Hinge pin for an exhaust rain flap, fitted when everything round it is already painted.

Measured along the pin from the outer face of the near cheek:

- Near cheek: 0 to 1.5 mm, hole 6.2 mm.
- Flap's bush: sintered bronze, 22.1 mm long, bore 6.3 mm, free to float between the cheeks.
- Far cheek: 24.5 to 26 mm, hole 4.7 mm.

The pin goes in from the near side and must stay in for good, through vibration, rain and soot. It must keep the cheeks from spreading, and fixing it must not draw them together onto the bush. The flap turns on it without oil and has to drop shut under a closing moment of only 5.6 N·mm. A branch can knock the flap sideways with 50 N. Yearly need: 50,000.

The danger is in the fixing: a plain rivet, upset at the end, would pull the thin cheeks in and pinch the bush. So the pin has a shoulder. Its 6 mm shank is 24.5 mm long and ends against the inner face of the far cheek. Only a 4.5 mm tip passes through, and it is upset to 7 mm across and 2.4 mm high. The upsetting force then clamps the 1.5 mm cheek between shoulder and upset, and runs on down the shank, not through the bush. Before upsetting, the tip stands 5.5 mm proud, which is the metal the second head needs.

On the near side a domed head, 14 mm across and 8.5 mm high, keeps that cheek from spreading.

The material is stainless 304, because the shank is the running surface and stays bare in the rain; paint there would eat into the 0.3 mm of play in the bush. Cold heading forms the head, shank and tip from wire. The head is painted black.

CAD program (CadQuery, mm):

```python
"""Rivet. A dome head on the near cheek, a shank for the bush, and a thinner tip that is upset on the far cheek."""

import cadquery as cq

BRACKET_T = 1.5
CHEEK_GAP = 23
CHEEK_Y = CHEEK_GAP / 2 + BRACKET_T
HEAD_D, HEAD_H, DOME_R, RIVET_EDGE_R = 14, 8.5, 6.8, 0.3
RIVET_D = 6
TIP_D = 4.5
SHANK_L = CHEEK_GAP + BRACKET_T  # the shoulder bears on the far cheek, so riveting can't pinch the bush
TIP_L, UPSET_D, UPSET_H = 5.5, 7, 2.4  # the tip is upset on the far cheek

upset = True

end_d, end_l, end_r = (UPSET_D, UPSET_H, 1) if upset else (TIP_D, TIP_L, RIVET_EDGE_R)

head = (
    cq.Workplane("XZ")
    .lineTo(HEAD_D / 2 - RIVET_EDGE_R, 0)
    .tangentArcPoint((RIVET_EDGE_R, RIVET_EDGE_R))
    .lineTo(HEAD_D / 2, HEAD_H - DOME_R)
    .tangentArcPoint((-DOME_R, DOME_R))
    .lineTo(0, HEAD_H)
    .close()
    .revolve(360, (0, 0), (0, 1))
)
shank = cq.Workplane("XY").circle(RIVET_D / 2).extrude(-SHANK_L)
tip = cq.Workplane("XY").circle(TIP_D / 2).extrude(-2 * CHEEK_Y)
end = (
    cq.Workplane("XY", origin=(0, 0, -2 * CHEEK_Y))
    .circle(end_d / 2)
    .extrude(-end_l)
    .faces("<Z")
    .edges()
    .fillet(end_r)
)
rivet = head.union(shank).union(tip).union(end)

result = rivet
```
